Front cover of a cargo drone. Datum: middle of the front cross member's top; y forward, z up, mm.

- Cross member, 40 wide: M4 threads at x = ±94 and ±118, y = -13.
- Two posts with upright M4 studs, 8 long, from (±112, 168, 20). They are loose: each is screwed into the cover first, then held by an M4 screw from under the tray.
- Equipment tray at z = -60: x = ±186 up to y = 146, then narrowing to ±42 at y = 226. Leads rise to z = 30 as far as y = 55.
- Battery lid, lifted out upward: 255 wide up to y = -30, with a tongue 124 narrowing to 98 up to y = 15.
- Foam wall round the battery socket: 124 wide, y = 20 to 26, top z = 33.
- Arm hinges: outside x = 180; out to x = 195 they reach y = 35 and z = 45, and farther out they run on forward.
- Folded motors: beyond y = 179, stay inside x = ±170.
- Rain, sun, rotor wash; off for service.
- 200 a year.

This cover sheds rain from the electronics and leaves the battery free to lift. ASA keeps its colour and toughness in the sun without paint. I mould it, although 200 a year is few, because formed sheet would need its bosses glued on and its openings trimmed.

The wall is 2.5 mm. The top peaks 94 mm above the cross member and falls toward the front, and the rim hangs to z = -81, well below the tray. The creases that run fore and aft are blended inside only, which keeps them crisp outside; the edges that run across are rounded on both faces.

A step surrounds the battery lid. Its floor lies on the cross member and takes four screws. Its walls lean 3°, so the mould's halves can shut on each other there. The notch over the socket is 120 mm wide and ends at z = 31, so it presses into the foam.

The front would hang 247 mm beyond those screws. Two bosses with threaded inserts tie it to the posts, which are screwed in before the cover goes on and come off with it, once their screws under the tray are out. The sides are notched for the hinges.

The part in CadQuery (millimetres):

```python
"""Nose cover. The brief's datum lies at (0, 260, 549) here; the axes point the same way."""

import math
import cadquery as cq

CLEAR = {3: 3.4, 4: 4.5, 5: 5.5, 6: 6.6, 8: 9.0}  # ISO 273, medium
DRAFT = 0.7  # degrees, on mouldings
COVE = 1.25
RAIL_Z = 519
RAIL_H = 60
DECK, BELLY = RAIL_Z + RAIL_H / 2, RAIL_Z - RAIL_H / 2
CROSS_Y, CROSS_W = 260, 40  # cross members
PORT_Y = 13
COVER_WALL = 2.5
CREASE_BLEND = 2  # to each side of a crease, on the inside
NOSE_RIM, NOSE_SIDE, NOSE_LEAN, NOSE_NOTCH = 468, 195, 4, 597
NOSE_RIBS = [[(52, 205), (52, 288, 634), (52, 366, 642), (31, 456, 616), (35, 491, 560), (37, 494)],
             [(59, 205), (59, 288, 634), (59, 362, 638), (41, 456, 605), (41, 491, 558), (42, 494)],
             [(72, 203), (72, 286, 636), (71, 345, 640), (52, 454, 603), (47, 490, 557), (48, 493)],
             [(97, 180), (97, 272, 643), (97, 313, 641), (73, 434, 592), (68, 464, 552), (70, 468)],
             [(160, 134), (160, 262, 640), (159, 313, 640), (160, 412, 600), (162, 436, 562), (165, 439)],
             [(None, 132), (None, 254, 631), (None, 282, 629), (None, 392, 585), (None, 409, 556), (None, 413)]]
NOSE_BLENDS = (7, 7, 14, 14)
WELL = [(139, 100), (139, 234), (118, 256), (84, 260), (64, 282)]  # round the battery's lid
WELL_DRAFT, NOTCH_X, NOTCH_Y, SOCKET_NOTCH = 3, 177, 298, (120, 580)  # the mould's halves shut on each other at that draft, in the socket's notch
COVER_SCREW_X = (94, 118)
PROP_Y, PROP_H, PROP_BOSS_D = 428, 40, 8.5  # two standoffs on each side tie the nose to the tray
TRAY_SCREW_X = 112


def block(xs, ys, zs):
    """A box between two values on each axis."""
    return cq.Workplane("XY", origin=(min(xs), min(ys), min(zs))).box(
        abs(xs[1] - xs[0]), abs(ys[1] - ys[0]), abs(zs[1] - zs[0]), centered=False)


def drafted(d, length):
    """The diameter that d grows to over length."""
    return d + 2 * length * math.tan(math.radians(DRAFT))


def both_sides(half):
    """The whole of an outline that is symmetric about x = 0."""
    return [*half, *((-x, *rest) for x, *rest in reversed(half))]


def turned(profile):
    """A turned piece from its (radius, z) profile."""
    return cq.Workplane("XZ").polyline(profile).close().revolve(360, (0, 0, 0), (0, 1, 0))


def inset(grid, wall):
    """A grid of points moved by wall along the normals of the facets that meet in each."""
    moved = []
    for i, row in enumerate(grid):
        moved.append([])
        for j, point in enumerate(row):
            normals = [(grid[i + a][j] - point).cross(row[j + b] - point).normalized() * (a * b) for a in (-1, 1) for b in (-1, 1)
                       if 0 <= i + a < len(grid) and 0 <= j + b < len(row)]
            mean = sum(normals, cq.Vector()).normalized()
            moved[-1].append(point + mean * (wall * len(normals) / sum(mean.dot(n) for n in normals)))
    return moved


def at_height(a, b, z):
    return a + (b - a) * ((z - a.z) / (b.z - a.z))


def blended(points, blends):
    """The straights and curves of a closed outline, as their control points; each inner corner is blended over the given length."""
    runs, last = [], points[0]
    for before, corner, after, length in zip(points, points[1:], points[2:], blends):
        start, end = (corner + (p - corner).normalized() * length for p in (before, after))
        runs += [(last, start), (start, corner, end)]
        last = end
    return [*runs, (last, points[-1]), (points[-1], points[0])]


def edge_of(run):
    return cq.Edge.makeLine(*run) if len(run) == 2 else cq.Edge.makeBezier(list(run))


def wire_of(runs):
    return cq.Wire.assembleEdges([edge_of(run) for run in runs])


def on_curve(run, t):
    """The point at t on the curve with three control points."""
    a, b, c = run
    return a * (1 - t) ** 2 + b * (2 * t * (1 - t)) + c * t ** 2


def patch(net):
    """The surface over a net of two or three control points each way."""
    if len(net) == 2:
        return cq.Face.makeRuledSurface(edge_of(net[0]), edge_of(net[1]))
    if len(net[0]) == 2:
        return cq.Face.makeRuledSurface(*(edge_of(column) for column in zip(*net)))
    steps = [i / 12 for i in range(13)]
    points = [[on_curve([on_curve(run, u) for run in net], v) for u in steps] for v in steps]
    return cq.Face.makeSplineApprox(points, tol=1e-6, minDeg=3, maxDeg=8)


def sewn(faces, scale=0.01):
    """The solid within the faces; they are sewn at a small scale, which lets the seams differ by 0.0001 mm."""
    shell = cq.Shell.makeShell([face.scale(scale) for face in faces])
    return cq.Solid.makeSolid(shell).scale(1 / scale).fix()


def smooth_loft(ribs, length):
    """Ruled from one blended outline to the next, with each crease blended over about that length."""
    def toward(rib, other):
        share = length * len(rib) / sum((b[0] - a[0]).Length for a, b in zip(rib, other))
        return [[p + (q - p) * share for p, q in zip(a, b)] for a, b in zip(rib, other)]

    strips, last = [], ribs[0]
    for before, rib, after in zip(ribs, ribs[1:], ribs[2:]):
        start, end = toward(rib, before), toward(rib, after)
        strips += [(last, start), (start, rib, end)]
        last = end
    skin = [patch(net) for strip in [*strips, (last, ribs[-1])] for net in zip(*strip)]
    ends = [cq.Face.makeFromWires(wire_of(rib)) for rib in (ribs[0], ribs[-1])]
    return sewn([*skin, *ends])


DECK_SCREWS = [(s * x, -PORT_Y) for s in (-1, 1) for x in COVER_SCREW_X]


def cover_body(ribs, blends, rim, side, lean, wall, below):
    """The solid under a cover's skin, or wall further in; it reaches below the rim."""
    slope = math.tan(math.radians(lean))
    rows = [[cq.Vector(p[0] or 0, p[1], p[2] if len(p) > 2 else rim) for p in rib] for rib in ribs]
    rows[-1] = [cq.Vector(side - (p.z - rim) * slope, p.y, p.z) for p in rows[-1]]
    rows = inset([[cq.Vector(-p.x, p.y, p.z) for p in rows[0]], *rows], -wall)[1:]
    rows = [[at_height(row[0], row[1], rim - below), *row[1:-1], at_height(row[-1], row[-2], rim - below)] for row in rows]

    def off_side(p):
        return side - wall - (p.z - rim) * slope - p.x

    rows[-1] = [a + (b - a) * (off_side(a) / (off_side(a) - off_side(b))) for a, b in zip(rows[-2], rows[-1])]
    rows = [[cq.Vector(-p.x, p.y, p.z) for p in row] for row in reversed(rows)] + rows
    outlines = [blended(row, [b - wall / 3 for b in blends]) for row in rows]
    if not wall:
        return cq.Workplane(obj=cq.Solid.makeLoft([wire_of(runs) for runs in outlines], True))
    room = cq.Workplane(obj=smooth_loft(outlines, CREASE_BLEND))
    return room.faces("<X or >X").edges().filter(lambda edge: edge.Center().z > rim).fillet(COVE)


def well(wall):
    """The step round the battery's lid, whose floor lies on the cross member."""
    floor, height = DECK + COVER_WALL - wall, 120
    outline = cq.Wire.makePolygon([cq.Vector(x, y, floor) for x, y in both_sides(WELL)], close=True)
    outline = outline.fillet2D(8, outline.Vertices())
    if wall:
        outline = outline.offset2D(wall)[0]
    top = outline.offset2D(height * math.tan(math.radians(WELL_DRAFT)), "intersection")[0]
    room = cq.Workplane(obj=cq.Solid.makeLoft([outline, top.translate(cq.Vector(0, 0, height))]))
    return room if wall else room.faces("<Z").edges().fillet(COVE)


def with_well(body, wall):
    """On the inside, the corner between the skin and the well's wall is rounded."""
    step = well(wall)
    stepped = body.cut(step)
    if not wall:
        return stepped
    step_edges = cq.Compound.makeCompound(step.edges().vals())

    def in_corner(edge):
        if edge.Center().z <= DECK + 1:
            return False
        middle = cq.Vertex.makeVertex(*edge.positionAt(0.5).toTuple())
        return middle.distance(step.val()) < 0.01 < middle.distance(step_edges)

    return stepped.edges().filter(in_corner).fillet(COVE)


def nose_body(wall=0, below=0):
    return with_well(cover_body(NOSE_RIBS, NOSE_BLENDS, NOSE_RIM, NOSE_SIDE, NOSE_LEAN, wall, below), wall)


def cover_openings(notch):
    """For the frame, the hinges, the battery and its socket."""
    lean = 0.02 * (notch - 440)
    openings = (
        cq.Workplane("YZ")
        .polyline([(0, 440), (NOTCH_Y + lean, 440), (NOTCH_Y + 0.02 * (notch - DECK), DECK), (0, DECK)])
        .close()
        .extrude(220, both=True)
    )
    for s in (-1, 1):
        openings = openings.union(
            cq.Workplane("YZ", origin=(s * NOTCH_X, 0, 0))
            .polyline([(0, 440), (NOTCH_Y + lean, 440), (NOTCH_Y, notch), (0, notch)])
            .close()
            .extrude(s * 40)
        )
    openings = openings.union(
        block((-WELL[0][0] + 2, WELL[0][0] - 2), (0, CROSS_Y - CROSS_W / 2 - 4), (DECK - 1, DECK + COVER_WALL + 1)))
    openings = openings.union(
        cq.Workplane("XZ")
        .polyline(both_sides([(SOCKET_NOTCH[0] / 2 + 1, DECK - 1), (SOCKET_NOTCH[0] / 2, SOCKET_NOTCH[1])]))
        .close()
        .extrude(-NOTCH_Y)
    )
    return openings.union(
        cq.Workplane("XY", origin=(0, CROSS_Y, DECK - 1))
        .pushPoints(DECK_SCREWS)
        .circle(CLEAR[4] / 2)
        .extrude(COVER_WALL + 2)
    )


PROPS, PROP_TOP = [(x, PROP_Y) for x in (-TRAY_SCREW_X, TRAY_SCREW_X)], BELLY + 2 * PROP_H


def nose_room():
    """What lies within the nose, less the bosses for the standoffs' inserts."""
    room = nose_body(COVER_WALL, 1)
    boss = turned([(2.5, 0), (PROP_BOSS_D / 2, 0), (drafted(PROP_BOSS_D, 30) / 2, 30), (2, 30), (2.5, 8)])
    for x, y in PROPS:
        room = room.cut(boss.translate((x, y, PROP_TOP)))
    return room


cover = nose_body().cut(nose_room()).cut(cover_openings(NOSE_NOTCH))

result = cover
```
